- Clamps the outer ring of a motor's fixed bearing against the floor of its seat.
- Datum: the ring's free face, z = 0, positive away from the bearing.
- Bearing 30 x 62 x 16, sealed; only its outer ring, outside 54 mm diameter, may be touched.
- The hub round the bearing stands 1.0 mm beyond the ring's face.
- Four M4 x 25 screws come through the hub from the far side, on a 76 mm circle, and reach z = 8.
- The shaft here is 37 mm and turns at 2,000 rpm.
- Leads lie outside a 95 mm diameter.
- A 255 N preload pushes the bearing toward its floor; this part holds it against pulls the other way.
- 3,000 motors a year, one in each.

Since the screws arrive from the other side, the retainer is also their nut: a ring 5 mm thick with four M4 threads right through, seven turns each. Free-cutting steel suits a turned and tapped ring; it comes from hollow bar and is blackened.

A nose on its face presses on the bearing. It runs from 54 to 61.8 mm in diameter, so it touches the outer ring alone and enters the 62 mm seat. It is 1.2 mm high where the hub stands 1.0 mm proud. A gap of 0.2 mm therefore stays between retainer and hub, and the screws' force goes into the bearing ring and not into the hub.

The outside is 88 mm, which leaves 4 mm of metal beyond the threads. The 48 mm bore clears the shaft by 5.5 mm.

The part in build123d (millimetres):

```python
"""Bearing retainer.

z = 0 is the face toward the hub, 1.2 mm beyond the bearing ring's free face; the nose meets that ring at z = -1.2.
Positive z points away from the bearing.
"""

import math
from build123d import *

PROUD = 0.2  # the gap that stays between retainer and hub
LEAD = 0.6  # lead-in chamfers
BODY_END = 282
DISC_T = 7.5
DISC_WEB = 4.5
REAR_FLOOR = DISC_T - DISC_WEB
REAR_BEARING = (30, 62, 16)  # 6206, the fixed bearing
REAR_BEARING_AT = BODY_END + REAR_FLOOR - REAR_BEARING[2]
REAR_HUB_L = 14
REAR_HOLE_D = 54
RETAINER_D = 88
RETAINER_T = 5
RETAINER_BORE = 48
RETAINER_CIRCLE = 76


def polar(radius, degrees):
    return radius * math.cos(math.radians(degrees)), radius * math.sin(math.radians(degrees))


def circle_of(diameter, angles):
    return [polar(diameter / 2, a) for a in angles]


AXES = (0, 90, 180, 270)


def outline(points, plane=Plane.XY):
    """A sketch through the points; a third number rounds that corner."""
    if sum(a[0] * b[1] - b[0] * a[1] for a, b in zip(points, [*points[1:], points[0]])) < 0:
        points = points[::-1]
    with BuildSketch(plane) as sketch:
        Polygon(*[p[:2] for p in points], align=None)
        for radius in sorted({p[2] for p in points if len(p) > 2}):
            corners = [p[:2] for p in points if p[2:] == (radius,)]
            fillet([v for v in sketch.vertices() if any(math.dist((v.X, v.Y), c) < 1e-4 for c in corners)], radius)
    return sketch.sketch


def section(points):
    """Half a section through the axis, to be revolved."""
    return outline(points, Plane.XZ)


RETAINER_AT = BODY_END - REAR_HUB_L - PROUD  # its nose meets the outer ring first
RETAINER_NOSE = REAR_BEARING_AT - RETAINER_AT
RETAINER_NOSE_R = REAR_BEARING[1] / 2 - 0.1

with BuildPart() as retainer:
    revolve(section([
        (RETAINER_BORE / 2, 0), (REAR_HOLE_D / 2, 0), (REAR_HOLE_D / 2, -RETAINER_NOSE), (RETAINER_NOSE_R - LEAD, -RETAINER_NOSE),
        (RETAINER_NOSE_R, LEAD - RETAINER_NOSE), (RETAINER_NOSE_R, 0), (RETAINER_D / 2, 0), (RETAINER_D / 2, RETAINER_T), (RETAINER_BORE / 2, RETAINER_T)]), Axis.Z)
    with Locations(*circle_of(RETAINER_CIRCLE, AXES)):
        Hole(4 / 2)

result = retainer.part
```
